Under a survey drone, this piece hangs the sensor cage from the plate that isolates it from vibration.

- The upper plate and the cage's lid are both 3 mm thick, and their facing sides are 42 mm apart.
- Each is held by four M4 x 10 screws, at 18 mm along x and 13 mm along y from the common centre.
- A 6 mm sensor lead runs down through the centre. It passes each plate in a rubber grommet with a 25 mm flange, which stands 2 mm proud on both sides.
- Load: 110 N downward in a hard climb. The laser scanner below must not rock or twist against the plate above.
- Outdoor use; 100 a year.

The pull is small, under 30 N a screw, so stiffness sets the shape. Four separate posts would hold the same plates but could lean together and let the scanner twist. One closed block ties all eight screws together.

It is 50 x 40 mm in plan, which leaves 5 mm of metal outside each thread at the seats, and 42 mm high. A 28 mm bore runs through the middle. It passes the lead, clears the 25 mm grommet flanges at both ends and takes out the metal that adds least stiffness.

For further mass, each of the two wider-set flanks has a panel sunk 3 mm deep, 28 x 32 mm. That still leaves 8 mm of wall to the bore. The panels begin 5 mm from the seats and run past the inner ends of the threads, where only 2 mm of metal is left outside them; with the first 5 mm of each thread fully backed, that is enough for this pull. An 8 mm hole crosses from flank to flank near the lower end.

At 100 a year it is milled from 6061, from both ends and then the flanks. Both seats stay plain and flat, and the threads are 9 mm deep.

The part in CadQuery (millimetres):

```python
"""Payload neck."""

import cadquery as cq

PITCH = {2: 0.4, 2.5: 0.45, 3: 0.5, 4: 0.7, 5: 0.8, 6: 1.0}  # ISO 261 coarse
SCREW_DEPTH = 9  # thread for the plate screws
NECK, NECK_SCREW, NECK_BORE, NECK_PANEL, NECK_EYE = (50, 40, 42), (18, 13), 28, (28, 32, 3), (8, 11)


def tapped(body, face, size, depth):
    """Blind tapped holes, drilled two and a half pitches deeper than their thread."""
    for d, h in ((size, depth), (size - PITCH[size], depth + 2.5 * PITCH[size])):
        body = (
            body.faces(face)
            .workplane(origin=(0, 0, 0))
            .rarray(2 * NECK_SCREW[0], 2 * NECK_SCREW[1], 2, 2)
            .hole(d, h)
        )
    return body


neck = (
    cq.Workplane("XY")
    .box(*NECK, centered=(True, True, False))
    .edges("|Z")
    .fillet(3)
    .faces(">Z")
    .workplane(origin=(0, 0, 0))
    .hole(NECK_BORE)  # way for the lead
)

panel = cq.Workplane("XY").box(2 * NECK_PANEL[2], *NECK_PANEL[:2]).edges("|X").fillet(4.5)
for side in (-1, 1):
    neck = neck.cut(panel.translate((side * NECK[0] / 2, 0, NECK[2] / 2)))

eye = cq.Workplane("YZ").center(0, NECK_EYE[1]).circle(NECK_EYE[0] / 2).extrude(NECK[0] / 2, both=True)
neck = neck.cut(eye)

for face in (">Z", "<Z"):
    neck = tapped(neck, face, 4, SCREW_DEPTH)

result = neck
```
